This is the nose of a compressed-air socket: it receives a 13 mm plug and carries six 4.5 mm lock balls, 60° apart, centred 4.6 mm behind the nose face, which is the datum. The balls move between a 13 mm and an 11.3 mm inner circle and must not fall out when the bore is empty. Inside, a 13 mm support ring stops with its 15.7 mm flange at 7.7 mm, followed by a 15.1 mm spring and, from 22.2 to 24 mm, a 15.9 mm guide spigot. Outside slides a sleeve with a 20.3 mm land and a 45° ramp opening forward to 22.4 mm; the body must stop it with the land's front edge at 2.65 mm. The sleeve's spring, 19.7 mm inside, works from 8 mm back. An M19 x 1 thread engages from 19 to 23.3 mm, and the end at 24 mm clamps the guide. Size it for a 360 N pull through the balls; 50,000 a year.

The balls press on their hole walls, so the nose needs a hard skin, while the thread must stay tough. I turn the body from free-cutting steel, drill it in an indexing jig, case-harden only the nose, thinly, and nickel plate it.

- The bore is 13.2 mm, 0.2 mm over the plug. It opens to 16 mm at 7.7 mm, which makes the support ring's stop and centres the guide.
- Each ball hole is 4.6 mm and narrows to 4.2 mm near the bore, so a 4.5 mm ball cannot drop through. The drill's own point forms the seat.
- The 20 mm outside runs 0.15 mm clear of the sleeve's land all round, then drops to 19 mm to clear the spring.
- A nose flange, 21.6 mm across and 2.2 mm thick, catches the sleeve's ramp.
- Under the thread the wall is about 0.9 mm, some 47 mm²; 360 N gives only 8 MPa there.

CAD program (FreeCAD, mm):

```python
"""Front body."""

from math import radians, tan
import FreeCAD as App
import Part
from FreeCAD import Vector

PLAY = 0.1
EDGE = 0.2
PLUG_D = 13
THREAD_D = 19
THREAD_CHAMFER = 0.7
NOSE_D, NOSE_L, NOSE_CHAMFER, CAGE_D = 21.6, 2.2, 0.3, 20
FRONT_L, FRONT_BORE, FRONT_STEP, FRONT_FILLET = 24, 16, 7.7, 0.5
BALLS, BALL_AT = 6, 4.6
BALL_D = 4.5
BALL_HOLE, BALL_HOLE_DEPTH, DRILL_POINT = 4.6, 3, 118
BALL_SEAT = 4.2  # keeps a ball from falling into the bore
MOUTH_D = PLUG_D + 2 * PLAY


def turned(*corners):
    """Turns a piece from the (diameter, z) corners of its outline."""
    points = [Vector(d / 2, 0, z) for d, z in corners]
    outline = Part.makePolygon(points + points[:1])
    return Part.Face(outline).revolve(Vector(0, 0, 0), Vector(0, 0, 1), 360)


def rims(piece, *corners):
    """The round edges of a piece at (diameter, z)."""
    circles = [e for e in piece.Edges if isinstance(e.Curve, Part.Circle)]
    return [
        e for e in circles
        if any(abs(2 * e.Curve.Radius - d) + abs(e.Curve.Center.z - z) < 1e-4 for d, z in corners)
    ]


def rise(large_d, small_d, angle):
    """Length of a cone between two diameters, at an angle to the end face."""
    return (large_d - small_d) / 2 * tan(radians(angle))


seat = BALL_HOLE_DEPTH + rise(BALL_HOLE, BALL_SEAT, 90 - DRILL_POINT / 2)
ball_hole = turned(
    (0, -FRONT_FILLET), (BALL_HOLE, -FRONT_FILLET), (BALL_HOLE, BALL_HOLE_DEPTH),
    (BALL_SEAT, seat), (BALL_SEAT, BALL_D), (0, BALL_D),
).rotated(Vector(0, 0, 0), Vector(0, 1, 0), -90)
ball_hole = ball_hole.translated(Vector(CAGE_D / 2, 0, BALL_AT))
ball_holes = [
    ball_hole.rotated(Vector(0, 0, 0), Vector(0, 0, 1), i * 360 / BALLS) for i in range(BALLS)
]

body = turned(
    (MOUTH_D, 0), (NOSE_D, 0), (NOSE_D, NOSE_L), (CAGE_D, NOSE_L),
    (CAGE_D, FRONT_STEP - rise(CAGE_D, THREAD_D, 30)), (THREAD_D, FRONT_STEP),
    (THREAD_D, FRONT_L), (FRONT_BORE, FRONT_L), (FRONT_BORE, FRONT_STEP), (MOUTH_D, FRONT_STEP),
)
body = body.makeChamfer(NOSE_CHAMFER, rims(body, (NOSE_D, 0)))
body = body.makeChamfer(
    EDGE, rims(body, (NOSE_D, NOSE_L), (MOUTH_D, 0), (MOUTH_D, FRONT_STEP), (FRONT_BORE, FRONT_L))
)
body = body.makeChamfer(THREAD_CHAMFER, rims(body, (THREAD_D, FRONT_L)))
body = body.makeFillet(FRONT_FILLET, rims(body, (CAGE_D, NOSE_L), (FRONT_BORE, FRONT_STEP)))

result = body.cut(ball_holes)
Part.show(result)
```
